Behind a gantry robot's beam, a cable chain 180 mm wide lies down and rolls up again as the carriage travels. It needs something to lie on, 120 a year.

Distances run from the end where the cables drop in, and sideways from the centre line.
- **Three hangers** support it from below at 40, 375 and 1,230 mm. Each has two 6.6 mm holes at ±70 mm, and their nuts must be reached from underneath.
- **The chain's fixed end** is held by two M5 screws from above at 416 mm, ±36 mm.
- **The chain's lower run** reaches 1,577 mm at the far end of travel. Its links lock straight, so the last 100 mm or so may overhang.

Chain and cables weigh about 6 kg on it. Nothing may stand up in the chain's path.

The longest span between hangers is 855 mm. A flat 3 mm sheet would sag there by about 7 mm under chain and own weight. With its sides bent up 42 mm, the same sheet sags by less than 0.1 mm, and the sides also keep the chain in line.

So it is a channel of 3 mm DC01, laser-cut, bent twice and powder coated. It is 200 mm wide outside, which leaves 7 mm on each side of the chain, and 1,480 mm long. The chain's run passes its end by about 100 mm, as allowed.

Six flush studs are pressed in at the hangers, so the floor stays smooth and the nuts go on from below. The chain's fixed end gets two press-in nuts, set from the underside in 6.4 mm holes. Its screws then need no spanner underneath.

The part in CadQuery (millimetres):

```python
"""Tray. The cables drop in at the end at y = -880, and the brief's distances run from there toward -y. x = 0 is the centre line, z = 0 the underside."""

import cadquery as cq

CLINCH = {4: (5.4, 7.9), 5: (6.4, 8.7)}  # self-clinching nuts: hole, body
TRAY_W, TRAY_H, TRAY_T, TRAY_Y = 200, 42, 3, (-2360, -880)
HANGER_Y = (-920, -1255, -2110)
TRAY_STUDS = 70
CHAIN_PITCH, CHAIN_WIDTH = 62.5, 180
ANCHOR_AT = 0.66
TRAVERSE_CHAIN_Y = -1317.5  # first pin

TRAY_L = TRAY_Y[1] - TRAY_Y[0]
TRAY_HOLES = [(side * TRAY_STUDS, y) for y in HANGER_Y for side in (-1, 1)]
# the fixed end link lies one pitch before the first pin
TRAY_NUTS = [(side * CHAIN_WIDTH / 5, TRAVERSE_CHAIN_Y + (1 - ANCHOR_AT) * CHAIN_PITCH) for side in (-1, 1)]

# bends of inner radius TRAY_T
channel = (
    cq.Workplane("XY", origin=(0, TRAY_Y[0], TRAY_T))
    .box(TRAY_W - 2 * TRAY_T, TRAY_L, TRAY_H - TRAY_T, centered=(True, False, False))
    .edges("|Y and <Z")
    .fillet(TRAY_T)
)

tray = (
    cq.Workplane("XY", origin=(0, TRAY_Y[0], 0))
    .box(TRAY_W, TRAY_L, TRAY_H, centered=(True, False, False))
    .edges("|Y and <Z")
    .fillet(2 * TRAY_T)
    .cut(channel)
    .cut(cq.Workplane("XY").pushPoints(TRAY_HOLES).circle(5 / 2).extrude(TRAY_T))  # flush studs
    .cut(cq.Workplane("XY").pushPoints(TRAY_NUTS).circle(CLINCH[5][0] / 2).extrude(TRAY_T))
)

result = tray
```
